The foot of a powered prosthesis tilts on a shaft that runs from heel to toe. Its rear end sits in the foot's frame. Your part holds the front end and comes off so that the joint can be assembled. Ten are needed a year.

Origin on the shaft's axis, at the frame's front face; Y up, Z forward.
- The shaft is 9.97 mm and reaches 7 mm forward. Round it, a thrust washer 21 mm across bears on your rear face.
- The frame is 73 mm wide. It has a ledge at Y = −25 that reaches 9.5 mm forward, and M4 threads at X ±24, Y −20, right through a bar 10.5 mm thick.
- Beyond 21 mm from the middle, stay at least 1 mm below the axis: fixed arms come down there at full tilt.

At push-off the shaft presses down with 2 kN, once per stride. Keep it light, since it swings with the foot.

Downward load is the main one, so the plate's straight lower edge stands on the frame's ledge and the two screws mainly clamp. The material is 7075-T6, milled and anodised.

The shaft's seat is 10 mm wide and 7.3 mm deep. It bears 2 kN on 10 × 6.4 mm between the chamfers, about 31 MPa. The plate is 9.5 mm thick, flush with the ledge, and 2.2 mm closes the seat in front.

The outline rises to 10 mm above the axis over the shaft and slopes down to both sides. At 21 mm from the middle it is about 2 mm below the axis, clear of the arms.

Two pockets from the back take out weight. They leave about 4 mm of face round the seat for the washer, a 3 mm front wall and a 3 mm rib that runs from the seat straight down to the ledge. The screw heads are sunk 4.5 mm, and the front edge is rounded by 4 mm.

The part in build123d (millimetres):

```python
"""Nose plate. Holds the tilt shaft's front end. X to the left, Y up, Z forward from the foot frame's face."""

from math import acos, asin, atan2, cos, hypot, pi, sin
from build123d import *

CORNER_R = 3.2
TILT_BEARING = (10, 14, 10)  # bore, outside, width of the needle bearings on the shaft; each carries 2 kN at push-off
LEAD = 0.3  # lead-in chamfers
FOOT_W = 36.5
NOSE_X = 19.5
NOSE_FRONT = 29
LEDGE_Z = -25
NOSE_SCREWS = [(-24, -20), (24, -20)]  # X, Y
CLEAR = {2: 2.4, 2.5: 2.9, 3: 3.4, 4: 4.5, 5: 5.5, 6: 6.6, 8: 9}


def tangents(circles):
    """The straight spans of a band led anticlockwise round circles (x, y, r); it leaves those with r < 0 outside."""
    spans = []
    for a, b in zip(circles, circles[1:] + circles[:1]):
        way = atan2(b[1] - a[1], b[0] - a[0]) + asin((a[2] - b[2]) / hypot(b[0] - a[0], b[1] - a[1]))
        spans.append((*(Vector(c[0] + c[2] * sin(way), c[1] - c[2] * cos(way)) for c in (a, b)), way))
    return spans


def wrap(circles, inset=0):
    """The face inside that band, made smaller all round by inset."""
    circles = [(x, y, r - inset) for x, y, r in circles]
    spans, edges = tangents(circles), []
    for k, (x, y, r) in enumerate(circles):
        (_, arrive, before), (leave, onward, after) = spans[k - 1], spans[k]
        if (arrive - leave).length > 1e-6:
            middle = before + ((after - before) % (2 * pi) if r > 0 else -((before - after) % (2 * pi))) / 2
            edges.append(Edge.make_three_point_arc(arrive, (x + r * sin(middle), y - r * cos(middle)), leave))
        edges.append(Edge.make_line(leave, onward))
    return Face(Wire(edges))


def rounded(corners, inset=0):
    """A polygon whose corners (x, y, r) are rounded."""
    if sum(a[0] * b[1] - a[1] * b[0] for a, b in zip(corners, corners[1:] + corners[:1])) < 0:
        corners = corners[::-1]
    circles = []
    for a, b, c in zip(corners[-1:] + corners, corners, corners[1:] + corners[:1]):
        back, on = (Vector(p[0] - b[0], p[1] - b[1]).normalized() for p in (a, c))
        centre = Vector(b[0], b[1]) + (back + on).normalized() * (b[2] / sin(acos(back.dot(on)) / 2))
        circles.append((centre.X, centre.Y, b[2] if on.cross(back).Z > 0 else -b[2]))
    return wrap(circles, inset)


def section(profile):
    """Half of a turned piece, from its (r, z) corners; a third figure is a corner's radius."""
    return Plane.XZ * rounded([(*corner, 0)[:3] for corner in profile])


def turned(profile):
    with BuildPart() as piece:
        revolve(section(profile), Axis.Z)
    return piece.part


def seat(d, depth):
    """A flat-bottomed seat with its lead-in, downward from the origin."""
    return turned([(0, 0), (d / 2 + LEAD, 0), (d / 2, -LEAD), (d / 2, -depth), (0, -depth)])


TILT_SEAT = TILT_BEARING[0]
TILT_FRONT = 7
NOSE_HEAD, NOSE_HEAD_ROOM, NOSE_ROUND = 5, 8, 4

half, thick = FOOT_W, NOSE_FRONT - NOSE_X
with BuildPart() as nose:
    extrude(wrap([(5 - half, LEDGE_Z + 5, 5), (half - 5, LEDGE_Z + 5, 5), (half - 7, -17, 7), (0, -5, 15), (7 - half, -17, 7)]), thick)
    fillet(nose.edges().group_by(Axis.Z)[-1], NOSE_ROUND)
    for k in (-1, 1):  # for lightness
        extrude(rounded([(k * x, y, CORNER_R) for x, y in ((1.5, LEDGE_Z + 2), (18.5, LEDGE_Z + 2), (18.5, -3.5), (10, 3), (9.5, -6), (1.5, -9.5))]), thick - 3, mode=Mode.SUBTRACT)
    add(Rot(180, 0, 0) * seat(TILT_SEAT, TILT_FRONT + 0.3), mode=Mode.SUBTRACT)
    with Locations(*[(*p, thick) for p in NOSE_SCREWS]):
        CounterBoreHole(CLEAR[4] / 2, NOSE_HEAD_ROOM / 2, thick - NOSE_HEAD, thick)

result = nose.part
```
